The motor of our model aeroplane has a plain 5 mm shaft that stands 15 mm out of its rotating end face. A propeller has to be fixed to it so that a customer can change it in the field. Your part grips the shaft and carries the propeller.

From that end face, in mm:
- Drive washer, 3 to 19: bore 8.1, opening toward the motor in a cone to 9.4, 5.1° a side. Tightening pushes it toward the motor, by up to 1.5.
- Propeller hub, 19 to 29: bore 6.1.
- Plain washer, 29 to 30.6.
- Nut from 30.6: M6 × 1 left-hand, threaded 9 deep, hole 10.6 deep.

The motor gives 0.5 N m and turns at up to 12,600 rpm. The nut is tightened with 1 N m. Keep clear of the end face. 3,000 a year.

Everything here is round and has to run true at 12,600 rpm, so it is turned from 6061-T6, with bore and cone cut in one chucking.

The outside tapers from 9.6 to 8 mm over 9 mm, to match the washer's cone. One 0.8 mm slit, 11 mm deep, makes two jaws that close on the shaft. 1 N m on the nut pulls with about 830 N. Through the cone, with friction of 0.15, the jaws press with some 3,400 N and hold 3,400 × 0.15 × 2.5 mm = 1.3 N m, against 0.5 N m.

The part starts 2 mm off the motor's face. Its bore is 13.7 mm deep for the 13 mm of shaft that remains, so the shaft does not bottom.

The 8 mm shank ends 17.5 mm from the face. The washer can therefore move its 1.5 mm before the hub meets the shoulder. The M6 stud ends at 38 mm, which puts 7.4 mm of thread in the nut and stops short of its hole's end.

The model, in CadQuery:

```python
"""Collet. z = 0 is its end toward the motor, 2 mm off the motor's end face; +z points to the nut."""

import math
import cadquery as cq

STUD_D = 6
SHAFT_D = 5
COLLET_CONE = (9.6, 9)
COLLET_SHANK = 8
COLLET_L = 36
COLLET_SLIT = (0.8, 11)


def tan(degrees):
    return math.tan(math.radians(degrees))


COLLET_SHOULDER = 15.5
COLLET_BORE = SHAFT_D
COLLET_BORE_L = 13.7

collet = (
    cq.Workplane("XZ")
    .polyline([
        (COLLET_BORE / 2, 0),
        (COLLET_CONE[0] / 2, 0),
        (COLLET_SHANK / 2, COLLET_CONE[1]),
        (COLLET_SHANK / 2, COLLET_SHOULDER),
        (STUD_D / 2, COLLET_SHOULDER),
        (STUD_D / 2, COLLET_L - 0.6),
        (STUD_D / 2 - 0.6, COLLET_L),
        (0, COLLET_L),
        (0, COLLET_BORE_L + COLLET_BORE / 2 * tan(20)),
        (COLLET_BORE / 2, COLLET_BORE_L),
    ])
    .close()
    .revolve(360, (0, 0), (0, 1))
    .cut(cq.Workplane("XY").box(2 * COLLET_CONE[0], COLLET_SLIT[0], 2 * COLLET_SLIT[1]))
)

result = collet
```
